To tension a conveyor belt, each end of its roller's standing shaft is drawn along an end plate by a screw. Design the piece between screw and shaft. From the shaft's axis and the plate's inner face: the shaft is 12 mm round for the first 2.5 mm, then has flats that slide in a 10 mm wide slot, which stops it turning. The slot reaches 26 mm from the axis towards the screw, and its corners there have a radius of 3.5 mm.

On the inner face a round-ended recess 24.4 mm wide and 2.7 mm deep surrounds the shaft and reaches 18.2 mm from its axis each way along the slot; the roller turns right in front of it. An M4 screw comes along the slot, 5 mm behind the inner face, with its tip 11 mm from the axis. The belt pulls 600 N on each end, and the travel is 5 mm each way. Per year: 300.

The shaft's flats already take the torque in the slot, so this piece only has to pull. It is an eye round the shaft with a lug for the screw, milled in one piece from C45 flat bar.

The eye is 24 mm across and 2.5 mm thick, so it fits in the recess and does not stand out towards the roller. Its two sides carry 600 / (2 × 6 × 2.5) = 20 N/mm² in tension, and the shaft presses the bore with the same. The screw pulls 3.75 mm behind the eye's middle, which can add 600 × 3.75 / 12.5 = 180 N/mm² in bending; this is why it is C45. The lug is 9.6 mm wide and is guided by the 10 mm slot. It is 9 mm high, to surround an M4 thread that lies 5 mm up. It ends 20 mm from the axis, which leaves 6 mm of slot and gives the screw 9 mm of thread at mid-travel, 4 mm at the slack end. Towards the screw, the rounded ends of slot and recess would stop the block after 5.2 mm, just beyond the travel of 5 mm, but the screw's tip does so first: at 5 mm it is 11 − 5 = 6 mm from the axis, right at the shaft, so the tight end has nothing to spare. A screw may be 0.4 mm too long within its tolerance, and would then stop the block at 4.6 mm. So 0.5 mm must be ground off the screw's tip, which leaves 4 − 0.5 = 3.5 mm of thread at the slack end. Fillets of 3.5 mm blend eye and lug.

CAD program (build123d, mm):

```python
"""Take-up block. An eye round the roller's shaft, with a tapped lug that runs in the plate's slot"""

import math
from build123d import *

TAKEUP_W = 10
TAKEUP_Z = 5
EYE_D = 24
EYE_T = 2.5
EYE_PLAY = 0.2
TAKEUP_LUG = (7, 20)
TAKEUP_LUG_H = 9
SHAFT_D = 12
X = Vector(1, 0, 0)
Z = Vector(0, 0, 1)


def aim(point, z, x=None):
    """A place at point whose own z, and x if given, run along these directions."""
    return Location(Plane(origin=point, x_dir=x, z_dir=z))


def spans(*boxes, r=0):
    """The union of rectangles (x0, x1, y0, y1), with rounded corners."""
    with BuildSketch() as area:
        for x0, x1, y0, y1 in boxes:
            with Locations(((x0 + x1) / 2, (y0 + y1) / 2)):
                Rectangle(abs(x1 - x0), abs(y1 - y0))
        if r:
            fillet(area.vertices(), r)
    return area.sketch


def lug_outline():
    return spans((*TAKEUP_LUG, EYE_PLAY - TAKEUP_W / 2, TAKEUP_W / 2 - EYE_PLAY), r=2)


def eye_outline():
    with BuildSketch() as eye:
        Circle(EYE_D / 2)
        add(lug_outline())
        fillet([v for v in eye.vertices() if abs(math.hypot(v.X, v.Y) - EYE_D / 2) < 0.01 and v.Y], 3.5)
    return eye.sketch


with BuildPart() as block:
    extrude(eye_outline(), amount=EYE_T, dir=Z)
    extrude(lug_outline(), amount=TAKEUP_LUG_H, dir=Z)
    Hole(SHAFT_D / 2)
    with Locations(aim((TAKEUP_LUG[1], 0, TAKEUP_Z), X)):
        Hole(2, TAKEUP_LUG[1])

result = block.part
```
